The turning top of a small rotary actuator, to which users bolt grippers. Depths are from the tool face.
- Tools: four 8-32 threads on 57.15 mm, four 1/8 in dowel holes on 44.45 mm, on the same lines.
- It rests on a bearing's inner ring, 63.5 mm bore, top at 3.5 mm. The ring's preload must not change from -35 to 80 °C.
- A steel plate grips that ring from below, its top at 6.5 mm. Measured each way from a line 45 degrees off the tool holes, it has M3 screws at 60, 120 and 150 degrees on 56 mm, and 6 mm dowels at 80 and 100 degrees on 52 mm. They bring 50 N m of stop shock.
- A 16-tooth pinion, module 0.8, ends flush in the middle and drives with 2.5 N m.
- Standing parts lie 2.7 mm down beyond 37.7 mm radius, and 3.05 mm down at 36.3.
- At assembly a pin through the rim, on a line of tool holes, enters a 2.1 mm timing hole in the standing lock ring, 39.7 mm from the axis, and holds both at mid-swing.
- 28 N m of tilt; 95 mm circle; 1,500 a year.

A light disc with accurate faces on both sides suits 6061 bar, turned, drilled from both sides and hard anodised.

The boss that enters the bearing is 63.43 mm, 0.07 under the bore. Aluminium gains 0.042 mm on the steel ring over 60 degrees, so the boss never presses on it, and the steel plate does the centring.

The rim is 2.5 mm thick outside. Towards its root it thickens in a cone to 3.3 mm, as far as the parts below allow, because tilt on the edge bends it most there.

In the middle a 21 mm hub carries the broached toothed hole down to 8.9 mm, 2.6 mm deeper than the boss. The tool threads go through the 6.3 mm boss for their full length. The M3 and 6 mm dowel holes are blind, so the tool face shows none of them. Their floors, 0.8 and 1.4 mm thick, are milled flat: the 1.7 mm point of a common 118 degree drill would break through above the dowels. The rim also has four 2.5 mm holes on a 79.4 mm circle.

CAD program (build123d, mm):

```python
"""Turntable. z = 0 is the tool face."""

import math
from build123d import *

OUTER_D = 85.7  # body and turntable, 3 3/8 in
HEIGHT = 33  # base to tool face
RIM_T = 2.5
EDGE = 0.3  # broken edges and lead-ins
GAP = 0.2  # between what turns and what stands, and behind each clamp
OUTER_R = OUTER_D / 2
NO8 = 4.17
SWING = 90
MODULE = 0.8
TEETH = 16
PRESSURE_ANGLE = 20
BACKLASH = 0.04  # off each tooth
PITCH_R = MODULE * TEETH / 2
SPLINE_PRESS = 0.02  # on each flank and tip; pressed in from below with retaining compound
SPLINE_D = 14  # the teeth are topped where they lie in the table, which leaves a shoulder under its hub
SPLINE_MOUTH_D = 12.6
SPLINE_MINOR_R = 5.75  # clears the hob's root radius
BEARING_ID = 63.5
BEARING_TOP = 29.5
INNER_SHOULDER_D = 67
BOSS_D = BEARING_ID - 0.07  # the table's aluminium boss stays clear of the inner ring up to 80 C
DOWEL_PCD, TOOL_DOWEL_D = 44.45, 3.175  # tool face: 1/8 in dowels on 1 3/4 in
TAPPED_PCD = 57.15  # tool face: 8-32 UNC on 2 1/4 in
ACCESS_PCD, ACCESS_D = 79.4, 2.5  # rim holes: a pin through one of them finds the lock ring's timing hole
MOUTH = 0.15  # chamfer at the mouths of the threads and dowel holes, and under the rim's edge
SHOULDER_T = HEIGHT - BEARING_TOP
ROOT_T, ROOT_D, RIM_D = SHOULDER_T - GAP, 69, 75.4  # the rim thickens in a cone towards its root
BOSS_T = 6.3
HUB_D, HUB_T = 21, 8.9
SCREW_PCD, SCREW_ANGLES = 56, (60, 120, 150)  # each way from the line 45 degrees off the tool holes: the plate goes on one way only
SCREW_D = 3
SCREW_CORE, SCREW_TAPPED, SCREW_DRILLED = 2.5, 4.75, 5.5
PIN_PCD, PIN_ANGLES = 52, (80, 100)  # four dowels, pressed into plate and table, carry the blow on the stop
PIN_D = 6
PIN_DEEP = 4.4
PIN_PRESS, PIN_CORE, PIN_DRILLED = 0.02, 5.8, 4.9
ARC_ANGLE = -SWING / 2
SIDES = (1, -1)  # the two ways round


def polar(r, degrees):
    return r * math.cos(math.radians(degrees)), r * math.sin(math.radians(degrees))


def either_side(pcd, angles, middle=0):
    return [polar(pcd / 2, middle + way * a) for a in angles for way in SIDES]


def point_of(d, angle=140):
    """The length of a drill's point."""
    return d / 2 / math.tan(math.radians(angle / 2))


def half_section(*points):
    """A closed outline of (radius, z), ready to be revolved about z."""
    with BuildSketch(Plane.XZ) as outline:
        with BuildLine():
            Polyline(*points, close=True)
        make_face()
    return outline.sketch


def hole(*steps, point=0, mouth=0):
    """What a stepped hole takes away, from z = 0 down. steps: (diameter, depth); point: the drill's angle; mouth: its chamfer."""
    (d, _), top = steps[0], mouth
    outline = [(0, 0), (d / 2 + mouth, 0)] if mouth else [(0, 0)]
    for d, depth in steps:
        outline += [(d / 2, -top), (d / 2, -depth)]
        top = depth
    with BuildPart() as cutter:
        revolve(half_section(*outline, (0, -top - (point_of(d, point) if point else 0))), Axis.Z)
    return cutter.part


def facing(at, outward):
    """A plane on a face, for holes that go in against outward."""
    return Plane(origin=at, z_dir=outward)


def flank(play, inner, tip):
    """Points of one involute flank as (radius, degrees from the tooth's middle), from inner out to tip."""
    alpha = math.radians(PRESSURE_ANGLE)
    base = PITCH_R * math.cos(alpha)
    start = (math.pi * MODULE / 2 - BACKLASH) / (2 * PITCH_R) + math.tan(alpha) - alpha + play / base
    radii = [base + (tip - base) * (k / 5) ** 1.5 for k in range(6)]
    return [(inner, math.degrees(start))] + [(r, math.degrees(start - math.tan(a := math.acos(base / r)) + a)) for r in radii]


def gear_outline(play, inner, tip):
    """The pinion's section, or the toothed hole that takes it. A tooth points along x."""
    side, step = flank(play, inner, tip), 360 / TEETH
    with BuildSketch() as gear:
        with BuildLine():
            for k in range(TEETH):
                rising, falling = ([polar(r, k * step + way * a) for r, a in side] for way in (-1, 1))
                for points in (rising, falling):
                    Line(points[0], points[1])
                    Spline(*points[1:])
                ThreePointArc(rising[-1], polar(tip, k * step), falling[-1])
                ThreePointArc(falling[0], polar(inner, (k + 0.5) * step), polar(inner, (k + 1) * step - side[0][1]))
        make_face()
    return gear.sketch


SPLINE = (-SPLINE_PRESS, SPLINE_MINOR_R, SPLINE_D / 2 - SPLINE_PRESS)
TABLE_SCREWS, TABLE_PINS = either_side(SCREW_PCD, SCREW_ANGLES, ARC_ANGLE), either_side(PIN_PCD, PIN_ANGLES, ARC_ANGLE)

with BuildPart() as table:
    revolve(half_section(
        (0, 0), (OUTER_R - EDGE, 0), (OUTER_R, -EDGE), (OUTER_R, MOUTH - RIM_T), (OUTER_R - MOUTH, -RIM_T),
        (RIM_D / 2, -RIM_T), (ROOT_D / 2, -ROOT_T), (INNER_SHOULDER_D / 2, -ROOT_T), (INNER_SHOULDER_D / 2, -SHOULDER_T),
        (BOSS_D / 2, -SHOULDER_T), (BOSS_D / 2, EDGE - BOSS_T), (BOSS_D / 2 - EDGE, -BOSS_T),
        (HUB_D / 2, -BOSS_T), (HUB_D / 2, EDGE - HUB_T), (HUB_D / 2 - EDGE, -HUB_T),
        (SPLINE_MOUTH_D / 2, -HUB_T), (0, SPLINE_MOUTH_D / 2 - HUB_T)), Axis.Z)
    extrude(gear_outline(*SPLINE), amount=-HUB_T, mode=Mode.SUBTRACT)
    for pcd, d in ((DOWEL_PCD, TOOL_DOWEL_D), (TAPPED_PCD, NO8)):
        with PolarLocations(pcd / 2, 4):
            add(hole((d, BOSS_T), mouth=MOUTH), mode=Mode.SUBTRACT)
    with PolarLocations(ACCESS_PCD / 2, 4):
        Hole(ACCESS_D / 2)
    # from below: the clamp plate's screws and dowels
    with Locations(*[facing((x, y, -BOSS_T), (0, 0, -1)) for x, y in TABLE_SCREWS]):
        add(hole((SCREW_D, SCREW_TAPPED), (SCREW_CORE, SCREW_DRILLED), mouth=MOUTH), mode=Mode.SUBTRACT)
    with Locations(*[facing((x, y, -BOSS_T), (0, 0, -1)) for x, y in TABLE_PINS]):
        add(hole((PIN_D - PIN_PRESS, PIN_DEEP), (PIN_CORE, PIN_DRILLED), mouth=MOUTH), mode=Mode.SUBTRACT)

result = table.part
```
